A push rod contains a spring that gives way under overload. The spring's inner stem is a 6.3 mm plunger, screwed on the M4 shank of a rod end. This part locks the plunger on that shank and holds back a loose ring at the spring's end. Datum: the plunger's end face; distances run toward the rod end's eye.

- The ring has a bore of 6.4 mm and rests at the datum. The spring presses it against this part with 28 N at rest and up to 38 N.
- The rod's outer tube ends in a mouth of 7.7 mm bore, which lies at 0 to 1.5 mm at rest. Under overload it slides 10 mm outward, past this part, or 14 mm inward, and must return freely. The mouth's outer edge has a 0.3 mm chamfer.
- The rod end's head starts at 10.2 mm.
- It must be tightened with a spanner while the plunger is held.

Yearly need: 200.

The part has to be wider than 6.4 mm to catch the ring and narrower than 7.7 to pass the tube's mouth. A diameter of 7.5 mm leaves 0.1 mm all round in the mouth. I turn it from stainless 303 with an M4 thread right through, so it works as a lock nut against the plunger.

It is 4 mm long. At rest 2.5 mm stands out of the mouth, and two milled flats, 6 mm apart, give a spanner its grip there. The flats cut away part of the ring's seat, but about 8 mm² remains, so 38 N presses with only 5 N/mm².

When the tube has slid outward past the collar, its mouth has to find the way back. A 0.4 mm chamfer on the collar's outer rim leads it in. After a slide inward the mouth meets the collar's other rim, which is left sharp; there the mouth's own 0.3 mm chamfer leads it over.

CAD program (build123d, mm):

```python
"""Swivel collar. Locks the plunger on the rod end, and holds back the loose ring at the spring's end."""

from build123d import *

COLLAR_D, COLLAR_L, COLLAR_FLATS = 7.5, 4, 6  # diameter, length, width across the flats
LOW = (Align.CENTER, Align.CENTER, Align.MIN)


def rims(part, z):
    """The round edges that lie at height z, smallest first."""
    return part.edges().filter_by(GeomType.CIRCLE).filter_by_position(Axis.Z, z - 0.001, z + 0.001).sort_by(SortBy.RADIUS)


with BuildPart() as collar:
    Cylinder(COLLAR_D / 2, COLLAR_L, align=LOW)
    chamfer(rims(collar, COLLAR_L), 0.4)
    Box(2 * COLLAR_D, COLLAR_FLATS, 2 * COLLAR_D, mode=Mode.INTERSECT)  # spanner flats
    Hole(4 / 2)  # M4

result = collar.part
```
